Design the link between the elbow and the first wrist joint of a 6 kg robot arm. Measured from the elbow axis and the shoulder of the elbow's output, that output is a Ø110 × 14 spigot, its last 4.2 mm a Ø108.5 nose with an O-ring, with sixteen tapped M5 holes 5 mm from the shoulder and a 3 mm clocking pin on the side away from the wrist; the wrist housing faces it at a right angle, its collar ending 569 mm out along the arm and centred 61 mm from the output's shoulder, with a Ø72 bore, narrowed to Ø70.6 from 7.6 mm deep, for an 11 mm spigot, twenty M3 clearance holes 4.6 mm from its end and a slot for a 3 mm pin on the side away from the elbow drive. Rubber bands round the two collars, 2 mm thick at the elbow and 1.5 mm at the wrist, cover the screws. The elbow drive applies up to 200 N m, a cable loom must run inside from end to end, and the outside meets dust, spatter and washing water. Production is 500 a year.

The load has to turn through 90° between the two fittings, with an open way for cables. A straight tube would need a separate elbow piece and another joint, so I cast the link in one piece from A356 round a sand core and treat it to T6.

The outside flows from a round 125 mm end through a quarter bend into an 86 mm tube. The wall falls from 4.6 mm at the elbow to 4.2 mm in the tube. Even if the full 200 N m reached the tube, its 21,000 mm³ section modulus would keep the stress at 9.5 MPa.

The elbow end is a bored collar with a pin slot and flats for sixteen screw heads. The wrist end is a spigot with a 9.5 mm wall, thick enough for blind M3 threads that let no water in. An O-ring groove lies on its narrower nose. Both ends are milled after heat treatment.

The part in build123d (millimetres):

```python
"""Forearm. x runs out along the arm from the elbow axis; the shoulder of the elbow's output is at z = -10."""

from collections import namedtuple
from math import radians, tan
from types import SimpleNamespace as Sizes
from build123d import *

FOREARM = 625
CAST_RADIUS = 3
STOCK = 2
CORE_PRINT = 25
FIT = 0.02
SEAM_FIT = 0.02
PRESS = 0.01
LEAD_IN = 0.5
Thread = namedtuple("Thread", "pitch clear head sunk key")
METRIC = {2: Thread(0.4, 2.4, 3.8, 0, 1.5), 2.5: Thread(0.45, 2.9, 4.5, 5.6, 2), 3: Thread(0.5, 3.4, 5.5, 6.72, 2.5),
          4: Thread(0.7, 4.5, 7, 8.96, 3), 5: Thread(0.8, 5.5, 8.5, 0, 4), 6: Thread(1, 6.6, 10, 0, 5), 8: Thread(1.25, 9, 13, 0, 6)}
Button = namedtuple("Button", "head height key seat")
BUTTON = {3: Button(5.7, 1.65, 2, 6.8), 5: Button(9.5, 2.75, 3, 10)}  # ISO 7380
HEAD_SINK = 0.2
SEAT_CORNER = 1.5
HEAVY_SEAM = dict(band=2, collar=10, slide=2, spigot_length=14, spigot_wall=13, seam_screw=(5, 10), screw_at=5)
LIGHT_SEAM = dict(band=1.5, collar=8, slide=1.5, spigot_length=11, spigot_wall=9.5, seam_screw=(3, 8), screw_at=4.6)
NECK_STEP = 0.5
GROOVE_WIDTH = 2
GROOVE_DEPTH = 1.15
NOSE_STEP, NOSE_LENGTH, NOSE_LAND = 0.7, 4.2, 1.2  # the O-ring sits on a narrower nose, and passes the collar's holes untouched
PIN, PIN_AT, SLOT_WIDTH, SLOT_DEPTH = 3, 3.5, 3.04, 5.5
Diamond = namedtuple("Diamond", "head head_length shank shank_length")
SMALL_PIN, LARGE_PIN = Diamond(4, 3.5, 3, 4.5), Diamond(5, 4, 4, 6)
ARM_DRIVE = dict(
    drive="Arm", bearing=("6805", 12.5, 14.4, 18.5, 7), input_seal=(16, 4), shaft_bore=10, rotor_seat=14, cam_press=0.025, rotor_stop=15.5, flat=0.7,
    snap_ring=("SW25", 12, 1.5), tube=9, tube_seal=3, tube_bush=4, tube_boss=13, tube_seat=9, carrier_wall=2.5, carrier_flange=4, plate_spigot=8, plate_flange=2, plate_screw=(3, 8),
    lead_hole=10, lead_slot=4, brake=36, brake_pilot=19, brake_disc=28, post_circle=32, post_screw=3, brake_screw=16, post_stud=6, board_screw=8,
    reader=1.6, ring=23, ring_length=7, ring_gap=2, set_screw=(3, 4), board=45, neck_plug="Power", motor_plug="Motor", plug_face=40, motor_face=42,
    tube_bend=12.5, cable_way=52, motor_wire=2.6, cap_post=13, cap_risers=(0, 30, 0), heat_plate=3)
WRIST_DRIVE = dict(
    drive="Wrist", bearing=("6803", 8.5, 9.95, 13, 5), input_seal=(11, 3), shaft_bore=6.5, rotor_seat=9.5, cam_press=0.02, rotor_stop=10.5, flat=0.6,
    snap_ring=("SW17", 8.15, 1.75), tube=6, tube_seal=3, tube_bush=3, tube_boss=9, tube_seat=6.5, carrier_wall=2, carrier_flange=3, plate_spigot=6.5, plate_flange=1.5, plate_screw=(2.5, 6),
    lead_hole=7, lead_slot=3, brake=24, brake_pilot=13, brake_disc=17.5, post_circle=21, post_screw=2.5, brake_screw=12, post_stud=4, board_screw=5,
    reader=1, ring=15, ring_length=4.3, ring_gap=1.4, set_screw=(2, 3), board=30, neck_plug="Wrist", motor_plug="Wrist motor", plug_face=26.5, motor_face=27.5,
    tube_bend=8.5, cable_way=34, motor_wire=1.6, cap_post=15, cap_risers=(0, 20, 0), heat_plate=0)
WAVE_GAP = 0.6
WINDING_GAP = 1
SPLINE_PILOT = 3.5
WELL_DEPTH = 4.3


def joint_size(**sizes):
    """The sizes of one joint (radii, not diameters), and its stations along the axis from the housing's front face."""
    s = Sizes(**sizes)
    s.neck_radius = s.radius - NECK_STEP
    s.collar_radius = s.neck_radius - s.band
    s.gland = s.spigot - NOSE_STEP
    s.seam_angles = evenly(s.seam_screws)
    s.gear_angles, s.output_angles, s.carrier_angles = evenly(s.gear_screws), evenly(s.output_screws), evenly(s.carrier_screws)
    _, s.journal, s.inner_ring, s.bearing_seat, s.bearing_width = s.bearing
    s.snap_name, s.snap_root, s.snap_height = s.snap_ring
    s.shaft_end = s.journal - 0.5
    s.cam_bore = s.shaft_end - 0.5
    s.flange_front = -s.slide - s.spigot_length
    s.tube_front = s.hub_at - s.tube_seat
    s.carrier_at = s.cup_at + s.cup_length
    s.spline_at = s.carrier_at - SPLINE_PILOT - s.spline_width
    s.cam_length = s.spline_width - 0.5
    s.carrier_radius = s.stator + s.carrier_wall
    s.bearing_at = s.carrier_at - 0.5 + s.input_seal[1]
    s.washer_at = s.bearing_at - WAVE_GAP
    s.floor_at = s.bearing_at + s.bearing_width
    s.stack_at = s.floor_at + WINDING_GAP + s.winding
    s.leads_at = s.stack_at + s.stack + s.winding / 2
    s.plate_at = s.stack_at + s.stack + s.winding + WINDING_GAP
    s.snap_at = s.plate_at + s.bearing_width
    s.brake_at = s.plate_at + s.plate_spigot + s.plate_flange
    s.posts_at = s.brake_at + s.brake_length
    s.reader_at = s.posts_at + s.posts[0]
    s.board_at = s.reader_at + s.reader + s.posts[1]
    s.shaft_length = s.reader_at - s.ring_gap - s.spline_at
    s.output_ring_at = s.reader_at + s.reader + s.ring_gap
    s.tube_length = s.output_ring_at + s.ring_length + 0.5 - s.tube_front
    s.boss_at = s.top - WELL_DEPTH - s.cap_wall
    return s


def evenly(count):
    return tuple(360 * (k + 0.5) / count for k in range(count))


ELBOW = joint_size(
    name="Elbow", radius=63, blend=7, rim=50.5, slope=0.28, top=75, cap_edge=5, cap_wall=2.5, cap_circle=53.5, lug=4, lug_spot=5,
    relief_top=8, relief_slope=0.45, relief_apex=-33, relief_flank=0.93, relief_tip=9, relief_wing=32,
    # Strain-wave reducer of size 25, its motor and its brake
    spigot=55, seam_screws=16, gear_size=25, ratio=120, gear_flange=60, seat=10, seat_ring=8, seat_bore=51.5, gear_circle=55.5, gear_screw=(4, 12), gear_screws=12,
    gear_cord=1.5, gear_body=46, hub_at=-10, hub=38.5, race=44, race_at=12.5, roller=3.5, output_seal=(43.5, 4.5),
    cup=32, cup_boss=20, cup_at=0, cup_length=36, spline_width=10, spline_rim=37.5, pilot=35, output_circle=27, output_screw=(6, 16), output_screws=8, output_pin=LARGE_PIN,
    carrier_circle=41.5, carrier_screw=(4, 10), carrier_screws=6, pocket=(22, 31), stator=34.5, stator_bore=24, stack=18, winding=6.5,
    gear_limits=(140, 217, 395), gear_grams=(187, 121, 47, 439, 272, 58, 159), motor="1.24 N m 11 A", motor_grams=(255, 90), rated=100, peak=200, speed=210,
    drive_name="Elbow", brake_length=17, brake_watts=7, brake_torque=1.6, brake_grams=(320, 35), posts=(10, 25), tube_plug="Wrist", inlet="neck",
    **HEAVY_SEAM, **ARM_DRIVE)
WRIST = joint_size(
    name="Wrist", radius=42, blend=6, rim=33.5, slope=0.35, top=60, cap_edge=2.5, cap_wall=2, cap_circle=34, lug=3.5, lug_spot=4,
    relief_top=10, relief_slope=0.33, relief_apex=-24, relief_flank=1, relief_tip=5, relief_wing=20,
    # Strain-wave reducer of size 17, its motor and its brake
    spigot=36, seam_screws=20, gear_size=17, ratio=80, gear_flange=39.5, seat=7, seat_ring=5.5, seat_bore=32.3, gear_circle=35.5, gear_screw=(3, 8), gear_screws=8,
    gear_cord=1, gear_body=32, hub_at=-8, hub=26.5, race=30.4, race_at=8, roller=2.3, output_seal=(29.5, 3),
    cup=21.8, cup_boss=13.6, cup_at=-1.5, cup_length=28.5, spline_width=6.5, spline_rim=26, pilot=24, output_circle=18, output_screw=(4, 10), output_screws=6, output_pin=SMALL_PIN,
    carrier_circle=29.1, carrier_screw=(2, 8), carrier_screws=9, pocket=None, stator=25, stator_bore=17, stack=14, winding=4,
    gear_limits=(35, 56, 113), gear_grams=(54, 41, 14, 148, 112, 28, 54), motor="0.54 N m 5.5 A", motor_grams=(100, 35), rated=32, peak=56, speed=360,
    drive_name="Wrist", brake_length=14, brake_watts=6, brake_torque=0.62, brake_grams=(108, 12), posts=(6, 7), tube_plug="Wrist", inlet="neck",
    **LIGHT_SEAM, **WRIST_DRIVE)
Housing = namedtuple("Housing", "name size front neck")
WRIST_1_HOUSING = Housing("Wrist 1 housing", WRIST, 64, 48)
FOREARM_RADIUS, FOREARM_OFFSET = 43, 51
FOREARM_LENGTH = FOREARM - WRIST_1_HOUSING.neck - WRIST.collar
BEND = ((62.5, 0, -62.5, 0, 62.5), (62.7, 1.7, -57, 29, 62), (63.3, 3.3, -42, 52.5, 61), (64.3, 4.7, -21, 69.5, 59),
        (66, 6, 4, 81, 56.5), (69, 7, 32, 89, 53.5), (75, 7.6, 61, 93, 50), (85, 8, 89, 94.5, 47.5), (101, 8, 114, 94.6, 45),
        (121, 8, 134, 94.3, 43.8), (140, 8, 150, 94.1, 43.4), (156, 8, 162, 94, 43.2), (169, 8, 171, 94, 43.1), (178, 8, 178, 94, 43))
FOREARM_TAPER = 30  # the tube narrows to the wrist band
FOREARM_WALLS = (4.6, 4.2)  # at the elbow, and in the tube
Drilling = namedtuple("Drilling", "kind d depth places sink pitch spare", defaults=(0, 0, 2))  # kinds: drill, tap, ream; spare: pitches drilled beyond the tap
POINT = tan(radians(90 - 118 / 2))


def broken(corners):
    """A closed profile; a third number at a corner is its chamfer."""
    points = []
    for before, corner, after in zip([corners[-1], *corners], corners, [*corners[1:], corners[0]]):
        at = Vector(*corner[:2])
        cuts = [at + (Vector(*other[:2]) - at).normalized() * corner[2] for other in (before, after)] if corner[2:] else [at]
        points += [(round(p.X, 4), round(p.Y, 4)) for p in cuts]
    return points


def round_off(corners, radius):
    """Fillets these corners of the sketch that is being built."""
    for corner in corners:
        fillet(vertices().sort_by_distance(corner)[0], radius)


def outline(corners, plane=Plane.XZ, rounded=(), radius=CAST_RADIUS):
    with BuildSketch(plane) as sketch:
        with BuildLine():
            Polyline(*broken(corners), close=True)
        make_face()
        round_off(rounded, radius)
    return sketch.sketch


def turned(corners, rounded=(), radius=CAST_RADIUS):
    with BuildPart() as part:
        revolve(outline(corners, Plane.XZ, rounded, radius), Axis.Z)
    return part.part


def ring(inner, outer, low, high):
    return [(inner, low), (outer, low), (outer, high), (inner, high)]


def from_rear(radius, z, angles):
    """Places on a circle, for what goes in toward -z."""
    return [Rot(0, 0, a) * Pos(radius, 0, z) for a in angles]


def from_outside(radius, z, angles):
    return [at * Rot(0, 90, 0) for at in from_rear(radius, z, angles)]


def tapped(size, depth, places, pitch=0):
    return Drilling("tap", size, depth, places, 0, pitch or METRIC[size].pitch)


def cleared(size, depth, places):
    return Drilling("drill", METRIC[size].clear, depth, places)


def reamed(d, depth, places):
    return Drilling("ream", d, depth, places)


def pilot_hole(hole):
    """Diameter and full depth of what is drilled first."""
    if hole.kind == "tap":
        return round(hole.d - hole.pitch, 2), hole.depth + hole.spare * hole.pitch
    return (round(hole.d - 0.2, 1), hole.depth + 0.5) if hole.kind == "ream" else (hole.d, hole.depth)


def drill(*holes):
    """Cuts the holes in the part that is being built."""
    for hole in holes:
        r, (core, deep) = hole.d / 2, pilot_hole(hole)
        mouth = [(hole.sink / 2 + 0.1, 0.1), (r, r - hole.sink / 2)] if hole.sink else [(r, 0.1)]
        step = [(r, -hole.depth), (core / 2, -hole.depth)] if deep > hole.depth else []
        bit = turned([(0, 0.1), *mouth, *step, (core / 2, -deep), (0, -deep - POINT * core / 2)])
        with Locations(*hole.places):
            add(bit, mode=Mode.SUBTRACT)


def moved(frame, holes):
    return [hole._replace(places=[frame * at for at in hole.places]) for hole in holes]


def frame(origin, z, x):
    return Plane(origin, x_dir=x, z_dir=z).location


def way(place, local=(0, 0, 1)):
    return (place * Pos(*local)).position - place.position


def head_seat(s):
    """Radius of the flats on which the heads lie, sunk under the band."""
    return s.collar_radius - BUTTON[s.seam_screw[0]].height - HEAD_SINK


def collar_holes(s):
    return cleared(s.seam_screw[0], head_seat(s) - s.spigot + 1, from_outside(head_seat(s), -s.screw_at, s.seam_angles))


def spigot_holes(s):
    """All blind and drilled to a stop, so that none passes the O-ring by."""
    (size, length), wall = s.seam_screw, s.collar_radius - s.spigot
    depth = round(length - head_seat(s) + s.spigot + 1.5 * METRIC[size].pitch, 2)
    return [tapped(size, depth, from_outside(s.spigot, -s.screw_at, s.seam_angles))._replace(spare=1.5),
            reamed(PIN - 2 * PRESS, pin_length(s) - wall + 1, from_outside(s.spigot, -PIN_AT, [0]))]


def pin_length(s):
    return s.collar


def bore_depth(s):
    """Right through the collar's ring."""
    return s.spigot_length + 5


def collar_step(s):
    """Depth of the cone that leads the O-ring into its bore."""
    return s.spigot_length - NOSE_LENGTH


def collar_bore(s):
    return [(0, 0), (s.spigot + LEAD_IN, 0), (s.spigot, -LEAD_IN), (s.spigot, -collar_step(s) - 0.1), (s.gland, -collar_step(s) - 0.1 - NOSE_STEP),
            (s.gland, -bore_depth(s)), (0, -bore_depth(s))]


def spigot_profile(s):
    """From the shoulder to the tip, with the O-ring's groove."""
    r, nose, root, groove = s.spigot - SEAM_FIT, s.gland - 2 * FIT, s.gland - GROOVE_DEPTH, NOSE_LAND - s.spigot_length
    return [(r, 0), (r, -collar_step(s), 0.3), (nose, -collar_step(s)), (nose, groove + GROOVE_WIDTH), (root, groove + GROOVE_WIDTH), (root, groove), (nose, groove),
            (nose, -s.spigot_length, LEAD_IN)]


def machine_collar(s, seam):
    """Bore, pin slot, head seats and screw holes, in the part that is being built."""
    size = s.seam_screw[0]
    with BuildSketch(Plane(seam)) as seats, PolarLocations(head_seat(s) + size, s.seam_screws, s.seam_angles[0]):
        RectangleRounded(2 * size, BUTTON[size].seat + 2 * SEAT_CORNER, SEAT_CORNER)
    extrude(seats.sketch, s.collar, dir=way(seam, (0, 0, -1)), mode=Mode.SUBTRACT)
    with Locations(seam):
        add(turned(collar_bore(s)), mode=Mode.SUBTRACT)
        with Locations((s.spigot, 0, 0)):
            Box(s.collar + 2, SLOT_WIDTH, 2 * SLOT_DEPTH, mode=Mode.SUBTRACT)
    drill(*moved(seam, [collar_holes(s)]))


def spigot(s):
    return turned([(0, 0), *spigot_profile(s), (0, -s.spigot_length)])


FOREARM_COLLAR = frame((0, 0, -ELBOW.collar), (0, 0, -1), (-1, 0, 0))
FOREARM_SPIGOT = frame((FOREARM_LENGTH, 0, FOREARM_OFFSET), (-1, 0, 0), (0, 0, 1))


def forearm_bend(first_wall=0, last_wall=0):
    with BuildPart() as part:
        for k, (inner_x, inner_z, outer_x, outer_z, half) in enumerate(BEND):
            wall = first_wall + (last_wall - first_wall) * k / (len(BEND) - 1)
            inner, outer = Vector(inner_x, 0, inner_z), Vector(outer_x, 0, outer_z)
            across = inner - outer
            with BuildSketch(Plane((inner + outer) / 2, x_dir=across, z_dir=across.cross(Vector(0, 1, 0)))):
                Ellipse(across.length / 2 - wall, half - wall)
        loft()
    return part.part


FOREARM_TUBE = FOREARM_LENGTH - BEND[-1][0]


def forearm_skin():
    tube = turned([(0, 0), (WRIST.neck_radius + 0.3, 0), (FOREARM_RADIUS, FOREARM_TAPER), (FOREARM_RADIUS, FOREARM_TUBE), (0, FOREARM_TUBE)])
    with BuildPart() as part:
        add(forearm_bend())
        add(FOREARM_SPIGOT * Rot(0, 0, 180) * tube)
    return part.part


def forearm_room():
    """The core's room"""
    bore, inside, first, low = WRIST.spigot - WRIST.spigot_wall, FOREARM_RADIUS - FOREARM_WALLS[1], -WRIST.spigot_length - 2 * CORE_PRINT, -ELBOW.spigot_length - 1
    tube = turned([(0, first), (bore, first), (bore, 2), (inside - 1, 12), (inside, FOREARM_TAPER), (inside, FOREARM_TUBE), (0, FOREARM_TUBE)], [(inside - 1, 12)], 10)
    with BuildPart() as part:
        add(forearm_bend(*FOREARM_WALLS))
        add(FOREARM_SPIGOT * Rot(0, 0, 180) * tube)
        with Locations(FOREARM_COLLAR):
            add(turned([(ELBOW.gland - STOCK, 0), (ELBOW.gland - STOCK, low), (ELBOW.radius - 2, low - 4), (ELBOW.radius - 2, 0)]), mode=Mode.SUBTRACT)
            add(turned(ring(0, ELBOW.gland - STOCK, low, 2 * CORE_PRINT)))
    return part.part


with BuildPart() as part:
    add(forearm_skin())
    with BuildSketch():
        Circle(ELBOW.collar_radius)
    extrude(amount=-ELBOW.collar)
    add(FOREARM_SPIGOT * spigot(WRIST))
    add(forearm_room(), mode=Mode.SUBTRACT)
    machine_collar(ELBOW, FOREARM_COLLAR)
    drill(*moved(FOREARM_SPIGOT, spigot_holes(WRIST)))

result = part.part
```
